The mower's nose rollers need something to keep mud and grass out of the bearing on their open side. It turns with the roller at about 95 rpm and has to come out for service and go back in.

Distances are from the roller's middle plane. The pocket is 30 mm across, with its floor at 10.5 mm. It runs straight to 13.5 mm, then flares to 31.4 mm across at the roller's face, 15.4 mm out. A 608 bearing, 22 mm across, lies flush with the floor.

A washer 12 mm across reaches 11.5 mm, and a pan-head screw 8 mm across reaches 14.6 mm. Both stand still while the roller turns, so nothing may touch them. 200,000 a year.

A soft plug needs no latches and seals against the pocket's wall by itself. I make it in TPE, 30.5 mm across for the 30 mm pocket. The 0.25 mm squeeze all round holds it, and it can be levered out and pushed back.

Its rim, 1.4 mm thick, stands on the pocket's floor outside the bearing, so it can't be pushed in too far. The middle rises into a dome that passes 0.7 mm over the screw's head. The dome stands 1.4 mm out of the roller's face; lying flush, it would have touched the screw.

The wall is about 1.4 mm throughout, so it cools evenly, and the open underside lets it leave a plain two-part mould.

CAD program (OpenSCAD, mm):

```openscad
// Roller cap. A soft plug, pressed into the roller over its screw and bearing.

$fn = 96;

ROLLER_CAP_R = 15;

r = ROLLER_CAP_R + 0.25;

// The arc that rounds corner p of a counterclockwise outline, where it turns left.
function rounded(before, p, after, radius, steps = 16) =
    let (
        come = p - before,
        go = after - p,
        a = atan2(come.y, come.x),
        b = atan2(go.y, go.x),
        lead = radius * tan((b - a) / 2),
        centre = p - lead * [cos(a), sin(a)] + radius * [-sin(a), cos(a)]
    )
    [for (k = [0 : steps])
        let (t = a - 90 + (b - a) * k / steps)
        centre + radius * [cos(t), sin(t)]];

rotate_extrude()
    polygon(concat(
        [[r, 10.5], [r, 13.2], [r - 3.5, 13.6]],
        rounded([r - 3.5, 13.6], [r - 4.5, 16.4], [0, 16.8], 1),
        [[0, 16.8], [0, 15.4], [r - 5.6, 15], [r - 4.6, 12.3], [r - 1.5, 11.9], [r - 1.4, 10.5]]
    ));
```
